Four of these pull the two end caps of an air cylinder onto its barrel. Take the front mounting face as zero, with the rear one at 194 mm. The rod screws into a nut at each end, whose M6 threads lie from 4.2 to 30.2 mm and from 163.8 to 189.8 mm. The first 16 mm behind each mounting face belong to the machine's own screws and must stay free, even if the rod creeps along its threads during tightening. Between the nuts it passes through a 7.7 mm channel. Tightening loads it with 2.5 kN, and 10 bar in the cylinder adds at most 201 N. The machine holds the cylinder by the front nuts, so its screws pull on them too; their heads lie 0.2 mm below the mounting face. Production needs 80,000 a year.

At 80,000 a year, drawn C45 wire is straightened, cut and thread rolled, which makes no chips. The wire is 5.3 mm, close to the pitch diameter of M6, so rolling raises the crests to 6 mm. Zinc plating follows. Before the cylinder is mounted, and with the pressure added, the stress at 20 °C is at most 2.7 kN / 20.1 mm² = 134 MPa, modest for this steel.

The machine's screws add more, as only the tie rods hold the nuts back against them. A front nut can move out 0.2 mm before its head meets the machine. If the 132 mm of plain wire took all of that, its stress would rise by 205,000 MPa × 0.2 / 132 = 311 MPa, or 6.9 kN. The threads would then bear (2.7 + 6.9) kN / 20.1 mm² = 478 MPa. That is high, but below the 565 MPa or so at which cold-drawn C45 of this size yields, and the barrel's own give lowers it.

The rod is 160 mm long, so centred it starts 17 mm from each mounting face and engages 13.2 mm of each nut, more than two diameters.

The threads are only 14 mm long, and that limits creep. They end 31 mm from the face, 0.8 mm past the nut's inner end. If the rod winds toward one end, the thread runs out after 0.8 mm, and the tip stops at 16.2 mm, still clear of the mounting screw.

The part in build123d (millimetres):

```python
"""Tie rod, along Z about its middle: Z = 0 lies 97 mm behind the front mounting face."""

from build123d import *

LEAD_IN = 0.5
TIE_D = 6
TIE_L, TIE_THREAD_L = 160, 14
TIE_WIRE_D = 5.3  # h9; rolled and plated, it stays under the 5.324 pitch diameter of M6-6g

with BuildPart() as rod:
    Cylinder(TIE_WIRE_D / 2, TIE_L - 2 * TIE_THREAD_L)
    with Locations((0, 0, (TIE_L - TIE_THREAD_L) / 2), (0, 0, (TIE_THREAD_L - TIE_L) / 2)):
        Cylinder(TIE_D / 2, TIE_THREAD_L)
    rims = rod.edges().filter_by(GeomType.CIRCLE).sort_by(Axis.Z)
    chamfer([rims[0], rims[-1]], LEAD_IN)

result = rod.part
```
